Twelve keys of a child's talking toy need something behind them that returns each key and closes its contact on the circuit board. The face of the 70 × 84 mm board is the datum, with x across and z up from the panel's centre. The 4.2 mm key stems stand at (-25.5, 30.7), (0, 33), (25.5, 33), (-25.5, 11.3), (0, 11.3), (25.5, 10.8), (-25.5, -10.4), (0, -10.9), (25.5, -12.7), (-23.2, -32.6), (0, -34.4) and (23.2, -32.1). They end 5.4 mm above the board and move 1.4 mm.

Each press brings a bought carbon pill, 4 × 0.5 mm, onto a comb below the stem. Two 1.8 mm legs on each key reach the board about 8 mm either side of its stem. They are level with it, except on the triangular keys at (-25.5, 30.7), (25.5, -12.7) and (0, -34.4), whose legs stand 2.6 mm lower. Six 5.2 mm posts stand at x = ±12 and z = 22, 0 and -21.5, and ribs between them leave 1.0 mm over the board. A key should close at about 1 N, since 2 N tips the toy. We need 100,000 a year for indoor use.

One piece of silicone, pressed in a mould over the twelve pills, does the work of twelve springs and twelve switches.

Each dome is 5.6 mm high, so a stem at 5.4 mm preloads it by 0.2 mm and the key does not rattle. The pill's face hangs 1.2 mm above the board. It lands after 1.0 mm of travel, and the rubber gives the last 0.4 mm. A sloping web 0.5 mm thick, on a foot 9.6 mm across inside, does the folding. I estimate about 1 N in 50 Shore A; samples must confirm it.

The sheet is 64 × 82 mm and 1.2 mm thick, so the ribs squeeze it by 0.2 mm. Holes of 5.5 mm clear the posts and 3 mm holes clear the legs; the outermost legs pass at or beyond the edge. A sealed dome would trap air, so a channel 1.5 mm wide and 0.4 mm deep runs under each row to the sides.

The part in CadQuery (millimetres):

```python
"""Key mat."""

import math
import cadquery as cq

LEFT, RIGHT = 1, -1  # the robot's own sides, as signs of x
BOSS_D = 5.2
KEY_PITCH, LAST_ROW_PITCH, ROW_PITCH, TOP_ROW_Z = 25.5, 23.2, 21.7, 119
KEY_ROWS = [[("Yellow", "triangle"), ("Blue", "square"), ("Red", "circle")],
            [("Red", "square"), ("Green", "circle"), ("Blue", "star")],
            [("Blue", "circle"), ("Yellow", "star"), ("Green", "triangle")],
            [("Green", "star"), ("Red", "triangle"), ("Yellow", "square")]]
KEY_DROP = {"circle": 0, "square": 0, "star": 0.5, "triangle": 2.3}  # of a shape's centre below its row
KEYS = [(colour, shape, (column - 1) * (LAST_ROW_PITCH if row == 3 else KEY_PITCH), TOP_ROW_Z - row * ROW_PITCH - KEY_DROP[shape])
        for row, keys in enumerate(KEY_ROWS) for column, (colour, shape) in enumerate(keys)]
KEY_SIZE, TRIANGLE_R, STAR_R, STAR_VALLEY = 17.2, 12, 10.6, 6.9
KEY_LEG_HOLE_D = 3
PANEL_Z = 86
MAT_SIZE = (64, 82)
BOARD_SCREWS = [(s * 12, z) for z in (108, 86, 64.5) for s in (LEFT, RIGHT)]
MAT_T, DOME_HEIGHT, PLUNGER_D, PILL_D, PILL_T = 1.2, 5.6, 5, 4, 0.5
DOME_D, DOME_FOOT, DOME_RISE, DOME_WEB = 9.6, 0.8, 2.1, 0.5  # in silicone of 50 Shore A a dome folds at about 1 N; it takes 2 N on the top row to tip the robot
PILL_GAP = 1.2
DOME_SPOTS = [(x, z - PANEL_Z) for colour, shape, x, z in KEYS]
VENT_WIDTH, VENT_DEPTH = 1.5, 0.4


def polar(radius, angle):
    return cq.Vector(radius * math.cos(math.radians(angle)), radius * math.sin(math.radians(angle)))


def key_legs(shape):
    """Where a key's legs stand, under its wall."""
    if shape in ("circle", "square"):
        return [(s * (KEY_SIZE / 2 - 0.3), 0) for s in (1, -1)]
    # the ends of the straight side nearest the leg
    if shape == "triangle":
        upper, lower = polar(TRIANGLE_R, 90), polar(TRIANGLE_R, -30)
    else:
        upper, lower = polar(STAR_R, 18), polar(STAR_VALLEY, -18)
    side = upper - lower
    outward = cq.Vector(side.y, -side.x).normalized()
    start = cq.Vector(KEY_SIZE / 2, -KEY_DROP[shape])
    leg = start - outward * ((start - upper).dot(outward) + 0.3)
    return [(s * leg.x, leg.y) for s in (1, -1)]


def make_key_mat():
    """Twelve domes on a sheet that lies on the board at z = 0. Channels let the air out.

    Here y runs up from the panel's centre, and z from the board toward the keys.
    TOP_ROW_Z and the z in KEYS and BOARD_SCREWS count from the floor, where the panel's centre is at PANEL_Z.
    """
    plunger, neck, foot, tip = PLUNGER_D / 2, PILL_D / 2 + 0.2, DOME_D / 2, PILL_GAP + PILL_T
    slope = DOME_RISE / (foot - neck)
    skin = DOME_FOOT + DOME_WEB * math.hypot(1, slope)  # the height of the web's outside over its foot
    button = (
        cq.Workplane("XZ")
        .polyline([(0, tip), (PILL_D / 2, tip), (neck, DOME_FOOT + DOME_RISE), (foot, DOME_FOOT), (foot, 0), (foot + 0.8, 0), (foot + 0.8, MAT_T), (foot + (skin - MAT_T) / slope, MAT_T),
                   (plunger, skin + (foot - plunger) * slope), (plunger - 0.1, DOME_HEIGHT), (0, DOME_HEIGHT)])
        .close()
        .revolve(360, (0, 0, 0), (0, 1, 0))
    )
    leg_spots = [(x + u, z - PANEL_Z + v) for colour, shape, x, z in KEYS for u, v in key_legs(shape) if abs(x + u) < MAT_SIZE[0] / 2]
    mat = (
        cq.Workplane("XY")
        .box(*MAT_SIZE, MAT_T, centered=(True, True, False))
        .edges("|Z").fillet(3)
    )
    holes = [(DOME_SPOTS, foot + 0.6),
             ([(x, z - PANEL_Z) for x, z in BOARD_SCREWS], BOSS_D / 2 + 0.15),
             (leg_spots, KEY_LEG_HOLE_D / 2)]
    for spots, radius in holes:
        mat = mat.cut(cq.Workplane("XY").pushPoints(spots).circle(radius).extrude(MAT_T))
    for x, y in DOME_SPOTS:
        mat = mat.union(button.translate((x, y, 0)))
    vents = (
        cq.Workplane("XY")
        .pushPoints([(0, TOP_ROW_Z - PANEL_Z - row * ROW_PITCH - 1) for row in range(len(KEY_ROWS))])
        .rect(MAT_SIZE[0], VENT_WIDTH)
        .extrude(VENT_DEPTH)
    )
    return mat.cut(vents)


result = make_key_mat()
```
